Two upright plates carry a tilting camera platform. This part joins them at the bottom and bolts to the turning hub beneath. The datum is the hub's axis at the part's underside; x runs toward the uprights.
- Hub: 25.4 mm flange with 6-32 threads at (±6.92, ±6.92) mm and a 9.2 mm pilot standing 1 mm high.
- Uprights: 6.35 mm thick, inner faces at x = ±15.875 mm, to be held square and reachable from outside with a screwdriver.
- A servo's corner hangs 7.0 mm above the underside near the front edge.
- Front to back there is 50 mm.
- A knock of 50 N along x, 68 mm up, tries to lift one upright and press down the other with 85 N.
- Indoors. Build quantity is 500 a year.

With 7.0 mm of height to use, 6.35 mm ABS sheet fits and leaves 0.7 mm under the servo. It is thick enough to take screws in its edges.

The floor is routed 44.45 × 44 mm. Four corner tabs, each 12.7 mm long, pass through the uprights and end flush with their outer faces. They carry the knock in shear: 85 N on two tabs of about 79 mm² each is 0.5 MPa. The inner edges between the tabs set the 31.75 mm gap.

One 2.3 mm pilot, 8 mm deep, in the middle of each side takes a tapping screw that only has to hold the upright on its tabs. It leaves 2 mm of plastic above and below. Small 1.6 mm reliefs at the tab roots let the uprights seat fully. A 9.5 mm bore fits over the hub's pilot.

The part in CadQuery (millimetres):

```python
"""Yoke floor, drawn upside down: z = 0 is its upper face in use, and the face at z = SHEET lies on the hub."""

from math import radians, sqrt, tan
import cadquery as cq

SHEET = 6.35  # 6.03 to 6.67 as delivered; the tabs reach through an upright of this size, so set it to each delivery
TAB_L = 12.7
LEAD_IN = 0.4  # chamfer on the tabs and the bore
RELIEF_D = 1.6  # clears the routed corner at a tab's root, so that the upright seats
RELIEF_IN = 0.5  # the relief's centre from both walls
NO6_CLEAR = 3.9
NO4_PILOT = 2.3
EDGE_PILOT_DEPTH = 8
DRILL_POINT = 118
HUB_PCD = 19.56
GAP = 31.75  # between the uprights
FLOOR_W = 44
FLOOR_BORE = 9.5
UPRIGHT_OUT = GAP / 2 + SHEET
SIDES = (-1, 1)
CORNERS = [(-1, -1), (1, -1), (1, 1), (-1, 1)]


def square_pattern(pcd):
    return [(i * pcd / sqrt(8), j * pcd / sqrt(8)) for i, j in CORNERS]


def relief_centres(corners):
    """corners: each inside corner's x and y, and the signs of the way into the open."""
    return [(x + i * RELIEF_IN, y + j * RELIEF_IN) for x, y, i, j in corners]


HUB_SCREWS = square_pattern(HUB_PCD)
FLOOR_ROOTS = [(i * GAP / 2, j * (FLOOR_W / 2 - TAB_L), i, -j) for i, j in CORNERS]


def blind_hole(d, depth):
    """A drilled hole with its point, from z = 0 downward."""
    r = d / 2
    return (
        cq.Workplane("XZ")
        .polyline([(0, 0), (0, -depth - r / tan(radians(DRILL_POINT / 2))), (r, -depth), (r, 0)])
        .close()
        .revolve(360, (0, 0), (0, 1))
    )


def edge_pilot():
    """For a No. 4 screw in a plate's edge."""
    return blind_hole(NO4_PILOT, EDGE_PILOT_DEPTH)


floor = (
    cq.Workplane("XY")
    .box(2 * UPRIGHT_OUT, FLOOR_W, SHEET, centered=(True, True, False))
    .pushPoints([(i * (GAP + SHEET) / 2, 0) for i in SIDES])
    .rect(SHEET, FLOOR_W - 2 * TAB_L)
    .cutThruAll()
    .edges("|Z and (<X or >X)")
    .chamfer(LEAD_IN)
    .faces(">Z")
    .workplane(origin=(0, 0, SHEET))
    .pushPoints(relief_centres(FLOOR_ROOTS))
    .hole(RELIEF_D)
    .pushPoints([(0, 0)])
    .cskHole(FLOOR_BORE, FLOOR_BORE + 2 * LEAD_IN, 90)
    .pushPoints(HUB_SCREWS)
    .hole(NO6_CLEAR)
)
for i in SIDES:
    floor = floor.cut(edge_pilot().rotate((0, 0, 0), (0, 1, 0), i * 90).translate((i * GAP / 2, 0, SHEET / 2)))

result = floor
```
